- Turns a toothed belt back at the end of a linear axis. The toothed side runs on it.
- Belt: 5 mm wide, backing 1.26 mm, teeth 1.14 mm high. Tooth root to tooth root, the two runs must leave 20 to 23 mm apart.
- It turns on two 625 bearings (5 x 16 x 5 mm), placed evenly about the belt's middle, with 2 mm of shims, 8 mm across, between their inner rings. The inner rings are clamped on a fixed M5 axle.
- Load up to 125 N in a jam; about 1100 rpm at top speed.
- A cover with a 32 mm opening slides over it, 1.5 mm off centre, so stay below 28 mm across.
- The supporting plate is 10 mm from the belt's middle.
- Dry indoor air. 200 a year.

The belt's teeth can run on a smooth track here, since the idler transmits no torque. That makes it a plain round part, turned from acetal rod.

The track is 19 mm across. With the teeth standing on it, the runs leave 19 + 2 × 1.14 = 21.3 mm apart. It is 6 mm wide for the 5 mm belt. Flanges of 26 mm stand 1.1 mm above the belt's back, and their last millimetre is bevelled to lead the belt in.

The bearings press into 15.92 mm seats, 0.08 mm tight, from both faces. A 2 mm rib between them matches the shims, so clamping the inner rings traps the rib and the idler can't creep sideways. The rib's 14 mm bore clears the shims. Total width is 5 + 2 + 5 = 12 mm.

Both seats and the track are cut in one chucking, which keeps them concentric. The wall over the seats is 1.5 mm, backed by the bearings' outer rings.

The part in CadQuery (millimetres):

```python
"""Idler."""

import cadquery as cq

SHIM_T = 1
BEARING_625 = (5, 16, 5, 8.5)  # bore, outside, width, over the inner ring
LEAD_IN = 0.3
BEARING_SEAT, BEARING_RIB = 15.92, 14  # 0.08 tight; the rib is caught between the clamped bearings
PULLEY_TRACK = 6
FLANGE_LEAD, FLANGE_BEVEL = 1, 0.4  # the flanges lead the belt in over their last millimetre
IDLER_D, IDLER_FLANGE, IDLER_TRACK = 19, 26, PULLEY_TRACK  # the flanges stand 1.1 over the belt's back
IDLER_RIB = 2 * SHIM_T
IDLER_STACK = BEARING_625[2] + IDLER_RIB / 2


def bearing_bore(width, rib):
    """Half section of two 625 seats with a rib between them, from the upper face to the lower."""
    upper = [(BEARING_SEAT / 2 + LEAD_IN, width / 2), (BEARING_SEAT / 2, width / 2 - LEAD_IN),
             (BEARING_SEAT / 2, rib / 2), (BEARING_RIB / 2, rib / 2)]
    return upper + [(r, -z) for r, z in upper[::-1]]


rim, track = IDLER_FLANGE / 2, IDLER_TRACK / 2
upper = [(IDLER_D / 2, track), (rim - FLANGE_LEAD, track), (rim, track + FLANGE_BEVEL), (rim, IDLER_STACK)]
idler = (
    cq.Workplane("XZ")
    .polyline(bearing_bore(2 * IDLER_STACK, IDLER_RIB) + [(r, -z) for r, z in upper[::-1]] + upper)
    .close()
    .revolve(360, (0, 0), (0, 1))
)

result = idler
```
